- Datum: the tilt axis of a small rotary table, table level, seen from the side.
- The part turns with the tilting head and shows its angle on a fixed scale.
- Fixing: one M3 pan screw, head 5.6 mm, in the head's flat side face, 44.5 mm behind the axis and 5 mm below it.
- Tip: 36 mm from the axis, 19° below horizontal.
- Marks on the scale are 0.6 mm apart. The scale's edge lies 3 mm outside the head's side face.
- A fixed ear, about 34 mm in radius round the axis and, below it, straight down 34 mm behind the axis, has its inner face 2 mm outside the head's side face. Nothing may rub on it through 90° of tilt.
- The pointer must be set to zero after the table is levelled.
- Oil, chips and the odd knock; one per product, 2,000 a year.

Only 2 mm lies between the head and the fixed ear, so the pointer is flat sheet without a bend. At 0.76 mm thick it leaves 1.2 mm of clearance. Stainless steel stays bright in oil without a coating, and laser cutting gives the whole outline at once.

The root is a 9.5 mm disc, which gives the screw head a full seat round a 3.4 mm hole. From there the arm tapers to the tip, 12.4 mm from the screw. The tip is 0.4 mm wide, less than the 0.6 mm between marks, so it can single one out. Rounded blends join arm and disc.

A single screw is enough, and it also does the zeroing: slackened, it lets the pointer swing and carry the tip along the scale. The weakness is that a hard knock can shift it, and then it has to be set again.

The part in OpenSCAD (millimetres):

```openscad
// Pointer, lying flat: the origin is the centre of its screw hole, not the tilt axis, and x runs to the tip.

$fn = 96;

POINTER_AT = [44.5, -5];  // from the pivot
SHEET_T = 0.76;
POINTER_D = 9.5;
POINTER_TIP_D = 0.4;
POINTER_TIP_R = 36;
POINTER_LAG = 19;
CLEAR_3 = 3.4;  // ISO 273 medium
eps = 0.01;

function polar(r, angle) = [r * cos(angle), r * sin(angle)];

POINTER_REACH = polar(POINTER_TIP_R, -POINTER_LAG) - POINTER_AT;

module pointer_outline() {
    tip = POINTER_TIP_D / 2;
    reach = norm(POINTER_REACH);
    // round the inner corners where the arm meets the disc
    offset(r = -POINTER_D / 2) offset(delta = POINTER_D / 2) {
        circle(d = POINTER_D);
        polygon([[0, -POINTER_D / 3], [reach, -tip], [reach, tip], [0, POINTER_D / 3]]);
    }
}

module pointer() {
    difference() {
        linear_extrude(SHEET_T) pointer_outline();
        translate([0, 0, -eps]) cylinder(d = CLEAR_3, h = SHEET_T + 2 * eps);
    }
}

pointer();
```
